Power plugs gather under the rear of a drone's 3 mm hub plate, and this part holds them. Take the plate's underside and the aircraft's centre as datum. A window 41 mm wide runs from 75 to 117 mm aft. Through its middle, 96 mm aft, hangs a 19 by 37 mm safety socket, fixed above, with four 6.5 mm leads 15 mm to either side of centre and 8 mm before and behind. Two battery sockets, 31 by 16 by 34 mm, lie flat with their axes 96 mm aft and 26 mm below the plate, facing left and right with mouths 80 mm from centre; each has a waist 2.4 mm wide and 1 mm deep, 20 mm behind its mouth. They must withstand plugging by hand. M3 screws fit 28 mm to either side at 110 mm aft, and 70 mm at 73 mm aft. Batteries fill the space forward of 66.5 mm. Two a year.

Three sockets that face three ways, plus four leads, make a shape that would take several machined pieces. Printed in PA12 it is one, and the plastic insulates as well.

A 2.5 mm flange lies against the plate and takes the four screws. From it a collar rises through the window and 1 mm beyond, so no lead touches the cut metal edge. The collar has 7.5 mm ways for the leads and an opening of 19.6 by 37.6 mm that guides the safety socket without carrying it.

At each end a 26 mm long cheek reaches down 34 mm to a battery socket. Its pocket is open below, so the socket goes in from underneath and is glued. Two small ribs, 2.1 mm wide, enter the socket's waist and take the push and pull of plugging, so the glue only has to keep the socket from dropping. Above each pocket the cheek is hollow between 2.5 mm walls, which saves mass.

The model, in CadQuery:

```python
"""Plug holder. Lines the rear window, guides the arming socket, and holds a pack socket by its waist at each end; its flange's top face is z = 0."""

import cadquery as cq

M3_CLEAR = 3.4
ARM_Z = 308
PLATE_T, HUB_GAP = 3, 46
DECK_Z = ARM_Z - HUB_GAP / 2
BELLY_Z = DECK_Z - PLATE_T
WINDOW_CORNER = 2.5
LEAD_WINDOW = (75, 41, 117, 41)  # the bottom plate's rear window, for the arming socket and the main leads
TONGUE_PILLAR_X = 28
TONGUE_PILLAR_Y = 110
QS8_W = 31
QS8_H = 16
QS8_PITCH = 16
WAIST_AT = 14
WAIST_W = 2.4
WAIST_DEPTH = 1
QS10_W = 37
QS10_H = 19
QS10_BODY = 26
INLET_X, INLET_Y, INLET_Z = 46, (LEAD_WINDOW[0] + LEAD_WINDOW[2]) / 2, 256  # the pack sockets hang in free air under the rear edge
MAIN_LEAD_X = 15
MAIN_LEAD_WAY = 7.5
HOLDER_L, HOLDER_T, HOLDER_WALL, HOLDER_CHEEK_L, HOLDER_EAR_X, HOLDER_EAR_Y, EAR_W, PRINT_PLAY = 152, 2.5, 2.5, 26, 70, 73, 9, 0.3
BOTH = (1, -1)


def four(x, y):
    return [(x, y), (-x, y), (-x, -y), (x, -y)]


TONGUE_PILLARS = [(s * TONGUE_PILLAR_X, TONGUE_PILLAR_Y) for s in BOTH]
HOLDER_EARS = [(s * HOLDER_EAR_X, HOLDER_EAR_Y) for s in BOTH]
MAIN_LEADS = [(x, INLET_Y + y) for x, y in four(MAIN_LEAD_X, QS8_PITCH / 2)]

level, pocket = INLET_Z - BELLY_Z, QS8_W + PRINT_PLAY
near, width, far, _ = LEAD_WINDOW
cheeks = [(s * (HOLDER_L - HOLDER_CHEEK_L) / 2, 0) for s in BOTH]


def at(z):
    return cq.Workplane("XY", origin=(0, INLET_Y, z))


flange = at(0).rect(HOLDER_L, pocket + 2 * HOLDER_WALL).extrude(-HOLDER_T)
rim = (
    at(0)
    .rect(width + 2 * HOLDER_WALL, far - near + 2 * HOLDER_WALL)
    .extrude(-HOLDER_T)
    .edges("|Z")
    .fillet(WINDOW_CORNER)
)
ears = (
    cq.Workplane("XY")
    .pushPoints([(x, y + EAR_W / 2) for x, y in HOLDER_EARS])
    .slot2D(2 * EAR_W, EAR_W, 90)
    .extrude(-HOLDER_T)
)
lining = (
    at(0)
    .rect(width - 2 * PRINT_PLAY, far - near - 2 * PRINT_PLAY)
    .extrude(PLATE_T + 1)
    .edges("|Z")
    .fillet(WINDOW_CORNER)
)
blocks = (
    at(0)
    .pushPoints(cheeks)
    .rect(HOLDER_CHEEK_L, pocket + 2 * HOLDER_WALL)
    .extrude(level - QS8_H / 2)
)
hollows = (
    at(-HOLDER_T)
    .pushPoints(cheeks)
    .rect(HOLDER_CHEEK_L, pocket)
    .extrude(-(-level - QS8_H / 2 - HOLDER_WALL - HOLDER_T))
)
sockets = at(level).pushPoints(cheeks).box(HOLDER_CHEEK_L, pocket, QS8_H)
waists = (
    at(level)
    .pushPoints(four(INLET_X + WAIST_AT, pocket / 2))
    .box(WAIST_W - PRINT_PLAY, 2 * WAIST_DEPTH, QS8_H)
)

holder = (
    flange.union(rim)
    .union(ears)
    .union(lining)
    .union(blocks)
    .cut(hollows)
    .cut(sockets)
    .union(waists)
    .cut(at(0).box(QS10_H + 2 * PRINT_PLAY, QS10_W + 2 * PRINT_PLAY, QS10_BODY))
)
top = cq.Workplane("XY", origin=(0, 0, PLATE_T + 1))
for places, d in ((MAIN_LEADS, MAIN_LEAD_WAY), (TONGUE_PILLARS + HOLDER_EARS, M3_CLEAR)):
    holder = holder.copyWorkplane(top).pushPoints(places).hole(d)

result = holder
```
